A main breaker plugs onto copper busbars 12 mm wide and 5 or 10 mm thick, and this part takes one phase's 35 A from the bar to a flat copper feeder, 14 mm wide, inside the case. Measured from the feeder's face, the bar's near face lies 8.5 mm away; measured from the bar's centreline, the case has a window on each side, 14.4 mm high, one open from 4.8 to at least 7.3 mm and the other from 4.8 to at least 10 mm. On the side of this second window a steel spring, 7.6 mm wide and 0.4 mm thick, is soldered to the feeder and backs the part from outside; it is put in after the part, from the bar's side. The part is joined to the feeder, must grip either bar when pushed on by hand, and is needed 300,000 times a year.

Both bars share their 12 mm width, so I grip the narrow edges with a U of two jaws. The part must be spring and conductor at once, which points to mill-hardened beryllium copper, stamped, bent and silver-plated.

The strip is 0.8 mm thick and 14 mm wide. Its two legs give 22.4 mm², or 1.6 A/mm². They lean inward by 4 degrees and stand 11.2 mm apart opposite the shorter jaw's lip, so each is pushed out by about half a millimetre. That gives about 40 N a side and a bending stress near 390 MPa, well within the strip's spring range.

Both ends roll outward at an inner radius of 1.6 mm to lead the bar in. One jaw reaches 2.5 mm further, so the bar meets them one after the other. The longer lip has a notch 8 mm wide, which lets the backing spring through with 0.2 mm to spare on each side.

CAD program (build123d, mm):

```python
"""Jaw clip. Grips both narrow edges of a 12 mm bar.
The bar's centreline is at x = 0, its near face at y = 11.5 and the feeder's face at y = 20."""

from math import radians, tan
from build123d import *

DRAFT = 0.6
BAR_WIDE = 12
JAW_ROOT, JAW_LEAN = (BAR_WIDE / 2 + 0.9, 19.6), 4  # the jaws close to 11.2 on the 12 mm bar


def on_jaw(y, side, out=0):
    return side * (JAW_ROOT[0] + out - (JAW_ROOT[1] - y) * tan(radians(JAW_LEAN))), y


CLIP = dict(path=[(-10.2, 2), on_jaw(2, -1), on_jaw(JAW_ROOT[1], -1), JAW_ROOT, on_jaw(4.5, 1), (9.2, 4.5)], thick=0.8, radius=1.6, z=(-7, 7))
CLIP_NOTCH = (8, 4.2)


def shape(*corners):
    """A flat shape through its corners, (x, y) or (x, y, radius)."""
    with BuildSketch() as flat:
        Polygon(*[c[:2] for c in corners], align=None)
        for x, y, radius in [c for c in corners if len(c) == 3]:
            fillet(flat.vertices().sort_by_distance((x, y, 0))[0], radius)
    return flat.face()


def rect(x0, x1, y0, y1):
    return shape((x0, y0), (x1, y0), (x1, y1), (x0, y1))


def pad(shapes, start, end, slope=DRAFT, mode=Mode.ADD, plane=Plane.XY, true_at=None):
    """Extrudes flat shapes from one height to another; they narrow on the way by the draft."""
    way, solids = plane.z_dir * (1 if end > start else -1), []
    neutral = Plane(plane.offset(start if true_at is None else true_at).origin, z_dir=way)
    for flat in shapes if isinstance(shapes, list) else [shapes]:
        solid = Solid.extrude(plane.offset(start) * flat, way * abs(end - start))
        solids.append(solid.draft([f for f in solid.faces() if abs(f.normal_at().dot(way)) < 0.5], neutral, slope) if slope else solid)
    add(solids, mode=mode)


def pocket(shapes, start, end, slope=DRAFT, plane=Plane.XY):
    pad(shapes, start, end, slope, Mode.SUBTRACT, plane)


def strip(path, thick, radius, z):
    with BuildSketch() as edge:
        with BuildLine():
            FilletPolyline(*path, radius=radius + thick / 2)
        trace(line_width=thick)
    pad(edge.face(), *z, 0)


wide, deep = CLIP_NOTCH
with BuildPart() as clip:
    strip(**CLIP)
    pocket(rect(-12, 0, 0, deep), -wide / 2, wide / 2, 0)

result = clip.part
```
